Each end of a small driving base has a castor on an arm, bolted to a 2 mm steel hull wall. The wall is too thin to take the arm's moment alone; this part stiffens it from inside.

Requirements, with heights above the ground:
- Four M8 bolts, 72 mm apart across, in rows at 181 and 211 mm on the near wall.
- On the far wall both rows are 15 mm higher. One part must serve both walls.
- The bolts are driven from outside; their nuts sit on this part's inner face.
- The part is welded to the wall in stitches.
- The wall is flat inside from 123 to 287 mm, between a fold below and a rim above. The free width is 180 mm.
- Load: 1.6 kN upward at the castor, 153 mm out from the wall.
- Quantity: 200 a year.

The moment is 1.6 × 153 = 245 N m. Taken by bolt rows 30 mm apart, it would pull and push the thin wall with 8 kN. The plate therefore runs from 124 to 283 mm, nearly from fold to rim, where the hull is stiff. Over 159 mm the forces fall to 1.5 kN.

Its ends mirror each other about 203.5 mm. Turned upside down, the holes land at 196 and 226 mm, exactly the far wall's rows, so one laser-cut part does both.

It is 100 mm wide at the bolts, which leaves 14 mm from hole centre to edge, and 70 mm at the ends. The worst section is through the upper holes: 1.54 kN × 72 mm = 111 N m on 82 × 5²/6 = 342 mm³, or 325 MPa with no help from the wall. That calls for S355; S235 would yield.

The model, in FreeCAD:

```python
"""Backing plate. Carries the castor arm's moment up to the wall's rim and down to its fold; its four bolts hold it in place for welding.
Drawn lying flat: y is the height above the ground on the near wall"""

import FreeCAD as App
import Part
from FreeCAD import Vector

PLATE = 5
CLEAR = {3: 3.4, 4: 4.5, 5: 5.5, 6: 6.6, 8: 9, 12: 13}  # ISO 273 medium, but fine for M12
BRACKET_W = 100
WALL_ROWS = (181, 211)
WALL_BOLTS = [(x, z) for x in (-36, 36) for z in WALL_ROWS]
FAR_LIFT = 15
BACKING_TURN_Z = (sum(WALL_ROWS) + FAR_LIFT) / 2  # the far backing plate is the near one upside down
BACKING_FROM, BACKING_END_W = 124, 70


def mirrored(half):
    """Both halves of an outline that is symmetric about u = 0."""
    return half + [(-u, *rest) for u, *rest in reversed(half)]


def extruded(points, height):
    """A plate with corners (u, v, radius), standing on the XY plane."""
    corners = [Vector(u, v, 0) for u, v, radius in points]
    solid = Part.Face(Part.makePolygon(corners + corners[:1])).extrude(Vector(0, 0, height))
    for u, v, radius in points:
        middle = Vector(u, v, height / 2)
        edges = [e for e in solid.Edges if e.CenterOfMass.distanceToPoint(middle) < 0.001]
        solid = solid.makeFillet(radius, edges)
    return solid


low, high = WALL_ROWS
edge = [(BACKING_END_W / 2, BACKING_FROM, 5), (BRACKET_W / 2, low - 20, 10), (BRACKET_W / 2, high + 20, 10), (BACKING_END_W / 2, 2 * BACKING_TURN_Z - BACKING_FROM, 5)]
plate = extruded(mirrored(edge), PLATE)
for x, y in WALL_BOLTS:
    plate = plate.cut(Part.makeCylinder(CLEAR[8] / 2, PLATE + 2, Vector(x, y, -1)))

result = plate
Part.show(result)
```
